Ice in a mobile bar has to last the evening in a warm cabinet. Design the insulation around the ice pan.

The steel pan hangs by its rim in the worktop, through a cut-out of 245 x 305 mm. Its body is 240 x 300 mm at the top, narrows by 3° on every side, and ends 195 mm below the worktop's underside. With its ice and lid it weighs 14 kg, all carried by the worktop. Staff take the pan out to empty it, and its rim gives no grip, so they must be able to push it up from below.

From the pan's centre, frame tubes begin 143 mm to the left, 139 mm to the right and 175 mm to the front, just below the worktop. Your part is brought in through the cabinet's door and fixed to the worktop's underside. The air is damp and about 25 °C above the ice. We build 100 bars a year.

The jacket carries only itself, so it can be soft: 10 mm closed-cell foam, which doesn't soak up condensation. At about 0.04 W/m·K it adds 0.25 m²K/W to the roughly 0.1 of the air film outside. That cuts the heat reaching the pan's walls to about a third.

A steel-rule die cuts a flat cross, which is folded warm over a form and glued at its corners. At 100 a year this avoids a foam mould. Where the folds meet, they alone would leave each of the well's four lower corners open for 20 mm each way, and let warm, damp air in. So a 20 mm cube of the same foam is glued into each: two squares of the sheet, one on the other, which the die cuts from the waste between the cross's arms. The pan is narrower down there, and clears the cubes by over 2 mm.

Inside it is 245 x 305 mm, in line with the worktop's cut-out, and 200 mm deep. The pan hangs free, with 2.5 mm of play at the top and 5 mm under it. Outside, 265 x 325 mm clears the nearest tube by 6.5 mm. The walls' 10 mm upper edges give the adhesive its seat.

A 110 mm hole in the floor lets a hand push the pan up. It costs about 3 % of the insulated area.

CAD program (CadQuery, mm):

```python
"""Pan jacket. A cross of foam, folded up into a well and glued at its corners. The pan hangs free in it; a hand pushes it up through the floor, to be emptied.
z = 0 is the underside of the jacket's floor; its upper edges, at z = 210, meet the worktop's underside."""

import cadquery as cq

CORNER_GAP = 0.2  # between the walls of a folded box whose corners are glued shut
PAN_BODY = (240, 300)
PAN_DEEP = 200
PAN_PLAY = 2.5
JACKET_T, HAND_HOLE = 10, 110
JACKET = (*[size + 2 * (PAN_PLAY + JACKET_T) for size in PAN_BODY], PAN_DEEP + JACKET_T)


def channel(plane, half, height, length, t):
    """A U of sheet t thick, bent at inside radius t, whose web lies on z = 0 and whose legs rise to height."""
    bend = 2 * t
    return (
        cq.Workplane(plane)
        .moveTo(-half, height)
        .lineTo(-half, bend)
        .tangentArcPoint((bend, -bend))
        .lineTo(half - bend, 0)
        .tangentArcPoint((bend, bend))
        .lineTo(half, height)
        .lineTo(half - t, height)
        .lineTo(half - t, bend)
        .tangentArcPoint((-t, -t))
        .lineTo(bend - half, t)
        .tangentArcPoint((-t, t))
        .lineTo(t - half, height)
        .close()
        .extrude(length / 2, both=True)
    )


def corner_blocks(x0, x1, y0, y1, z0, z1):
    """The same block in all four corners, given by its place in the rear right one."""
    return (
        cq.Workplane("XY", origin=(0, 0, z0))
        .rarray(x0 + x1, y0 + y1, 2, 2)
        .rect(x1 - x0, y1 - y0)
        .extrude(z1 - z0)
    )


x, y, height, bend = JACKET[0] / 2, JACKET[1] / 2, JACKET[2], 2 * JACKET_T

jacket = channel("XZ", x, height, 2 * (y - bend), JACKET_T).union(
    channel("YZ", y, height, 2 * (x - bend), JACKET_T)
)

# the walls reach into the corners above the bends, to be glued
jacket = jacket.union(corner_blocks(x - bend, x, y - JACKET_T, y, bend, height))
jacket = jacket.union(
    corner_blocks(x - JACKET_T, x, y - bend, y - JACKET_T - CORNER_GAP, bend, height)
)

# cubes that shut the lower corners, each of two layers of the sheet, glued in
jacket = jacket.union(corner_blocks(x - bend, x, y - bend, y, 0, bend))

jacket = jacket.cut(cq.Workplane("XY").circle(HAND_HOLE / 2).extrude(bend, both=True))

result = jacket
```
